This is the middle housing of a small servo motor; it holds the stator and carries its heat away. Sizes run from the front face; x points to the cable side.

- Stator core: 74.09 mm across, 40 mm long, from 21, notched at (34, 9.6); up to 7.17 N m, frame up to 90 K above room temperature.
- Front flange: 73 mm spigot, 3 long. Rear bracket, at 77: 74 mm spigot, 3 long.
- Each end: M4 screws at (22.5, 35.5) and its quarter turns; 2 mm dowel at (−37, −15).
- Rear: M3 screw tips enter 3.1 mm at (−22.5, 35.5) and its quarter turns.
- Cable side, as (y, station): M3 screws at (±14.5, 60.5) for the power lead's block and at (−11, 69) for the 220 V motor's protective earth; lead opening 9 × 5.5 at (0, 69.75).
- Four M6 mounting screws with 10 mm heads, on a 90 mm circle at the corners, are driven from behind.
- Room: 90 mm square.
- 20,000 a year.

Every section along this part can be the same except the bore, so I saw it from a hollow 6063 extrusion, then mill and bore it. The alloy conducts heat well, and black anodising helps it radiate. But the film insulates, and under the earth screw at (−11, 69) it could let a fault in the winding leave the frame live. So I have that thread and a 6 mm circle round it masked during anodising, with a headed plug in the hole, and both stay bare metal. That covers the 5.5 mm earth lug and stays clear of the block's gasket, which starts 3.3 mm from the screw's middle.

The outside is 80 mm square. Corner channels 14 mm deep with a 7 mm root let the M6 heads and their key pass with 0.3 mm to spare. That leaves 2.7 mm of wall at the channels and 3 mm at the middle of each flat.

The rear bore is 74 mm, so the core is shrunk in with 0.09 mm of interference. The hoop strain of 0.09 / 74 gives 85 MPa on average round the frame, if the core itself doesn't yield to the squeeze. The same pull crosses walls of 2.7 to 10.7 mm, which together stretch like an even 4.5 mm, so the channels see 85 × 4.5 / 2.7, about 140 MPa. 6063-T6 yields at 170 MPa or more, so the wall holds. At 90 K warmer the fit loses about 0.07 mm, so an M3 screw at station 53 enters the core's notch and keys it. The front bore stays at 73 mm, and its shoulder at 21 stops the core.

M4 threads run 12 mm deep at both ends. Top and bottom also have two 3 mm grooves each.

The model, in build123d:

```python
"""Frame. z runs rearward from its front face; the constants that end in _Z, and POWER's station, count from the motor's mounting face, 9 mm further forward."""

from collections import namedtuple
from math import radians, tan
from build123d import *

SQUARE = 80
FLANGE_T = 9
FRAME_L = 77
CHANNEL, CHANNEL_R = 14, 7  # the corners are cut back for the heads of the mounting bolts
GROOVE_FROM, GROOVE_TO, GROOVE_DEPTH = 12, 19, 3
RIB_SCREW = (22.5, 35.5)  # a screw stands in each of the eight ribs
FRAME_THREAD, COVER_SCREW_ROOM = 12, 5
DOWEL_AT, DOWEL_D, DOWEL_L, DOWEL_PROUD = (-37, -15), 2, 6, 2.5  # m6 pins in H7 holes clock flange and bracket
FRONT_BORE = 73
CAST_FILLET = 0.7
LEAD_IN = 0.3
FRAME_Z = FLANGE_T
STATOR_OD = 74
LOCK_Y = 9.6
LOCK_Z = 62
STACK_Z = 30
Block = namedtuple("Block", "station length width height crown_r corner_h wall screw_x screw_y screw_d head_d seat_h lead_d lead_h bush_wall")
POWER = Block(69.5, 30, 38, 14, 14, 7, 2.2, 0, 14.5, 3, 6, 5, 6.5, 5.5, 2)
LEAD_WINDOW, LEAD_WINDOW_R, LEAD_WINDOW_Z = (9, 5.5), 2.25, 78.75
EARTH_Y = -11  # protective earth: mask the thread and a 6 mm circle round it during anodising, to leave bare metal
EARTH_Z = 78
TAP_DRILL = {2.5: 2.05, 3: 2.5, 4: 3.3, 6: 5}


def quartered(x, y):
    """A point and its three copies, each a quarter turn on."""
    return [(x, y), (-y, x), (-x, -y), (y, -x)]


FRAME_SCREWS = quartered(*RIB_SCREW)
COVER_SCREWS = quartered(-RIB_SCREW[0], RIB_SCREW[1])


def section(*points, rounded=()):
    """Half a section through the z axis, from (radius, z) corners, to revolve; the rounded corners get a casting's fillet."""
    with BuildSketch() as half:
        with BuildLine():
            Polyline(*points, close=True)
        make_face()
        if rounded:
            fillet([v for v in half.vertices() if any((Vector(v) - Vector(p)).length < 0.01 for p in rounded)], CAST_FILLET)
    return Plane.XZ * half.sketch


def drilling(d, depth, thread=0, thread_l=0):
    """The solid of a blind hole that runs toward -z from z = 0, with its drill point and its thread."""
    mouth = [(thread / 2, 0), (thread / 2, -thread_l), (d / 2, -thread_l)] if thread else [(d / 2, 0)]
    with BuildPart() as hole:
        revolve(section((0, 0), *mouth, (d / 2, -depth), (0, -depth - d / 2 * tan(radians(20)))), Axis.Z)
    return hole.part


def housing_outline(edge, grooved=False):
    """The square with four corner channels, and with the grooves at top and bottom if asked."""
    half = SQUARE / 2
    with BuildSketch() as outline:
        Rectangle(SQUARE, SQUARE)
        with GridLocations(SQUARE, SQUARE, 2, 2):
            RectangleRounded(2 * CHANNEL, 2 * CHANNEL, CHANNEL_R, mode=Mode.SUBTRACT)
        fillet([v for v in outline.vertices() if max(abs(v.X), abs(v.Y)) > half - 0.01], edge)
        if grooved:
            floor = half - GROOVE_DEPTH
            for sx, sy in ((1, 1), (-1, 1), (1, -1), (-1, -1)):
                corners = (GROOVE_FROM, half), (GROOVE_TO - 1.5, floor), (GROOVE_TO, floor), (GROOVE_TO, half)
                Polygon(*[(sx * x, sy * y) for x, y in corners][:: sx * sy], align=None, mode=Mode.SUBTRACT)
            fillet([v for v in outline.vertices() if abs(abs(v.X) - GROOVE_TO) < 0.01], 0.6)
    return outline.sketch


def frame_side_threads():
    """(y, z) of the M3 threads in the frame's cable side: two for the power block, one for the earth, one for the stator's lock."""
    return [(side * POWER.screw_y, POWER.station - FRAME_Z) for side in (1, -1)] + [(EARTH_Y, EARTH_Z - FRAME_Z), (LOCK_Y, LOCK_Z - FRAME_Z)]


def frame_outline():
    return housing_outline(0.8, grooved=True)


front, rear, step = FRONT_BORE / 2, STATOR_OD / 2, STACK_Z - FRAME_Z
with BuildPart() as frame:
    extrude(frame_outline(), amount=FRAME_L)
    bore = (front + LEAD_IN, 0), (front, LEAD_IN), (front, step), (rear, step), (rear, FRAME_L - LEAD_IN), (rear + LEAD_IN, FRAME_L)
    revolve(section((0, 0), *bore, (0, FRAME_L)), Axis.Z, mode=Mode.SUBTRACT)
    for z, turn in ((0, 180), (FRAME_L, 0)):
        with Locations(*[Location((x, y, z), (turn, 0, 0)) for x, y in FRAME_SCREWS]):
            add(drilling(TAP_DRILL[4], FRAME_THREAD + 2.5, 4, FRAME_THREAD), mode=Mode.SUBTRACT)
        with Locations(Location((*DOWEL_AT, z), (turn, 0, 0))):
            add(drilling(DOWEL_D, DOWEL_L - DOWEL_PROUD + 1.5), mode=Mode.SUBTRACT)
    with Locations(*[(x, y, FRAME_L) for x, y in COVER_SCREWS]):
        add(drilling(TAP_DRILL[4], COVER_SCREW_ROOM), mode=Mode.SUBTRACT)
    with BuildSketch(Plane.YZ.offset(SQUARE / 2)):
        with Locations((0, LEAD_WINDOW_Z - FRAME_Z)):
            RectangleRounded(*LEAD_WINDOW, LEAD_WINDOW_R)
        with Locations(*frame_side_threads()):
            Circle(3 / 2)
    extrude(amount=-10, mode=Mode.SUBTRACT)

result = frame.part
```
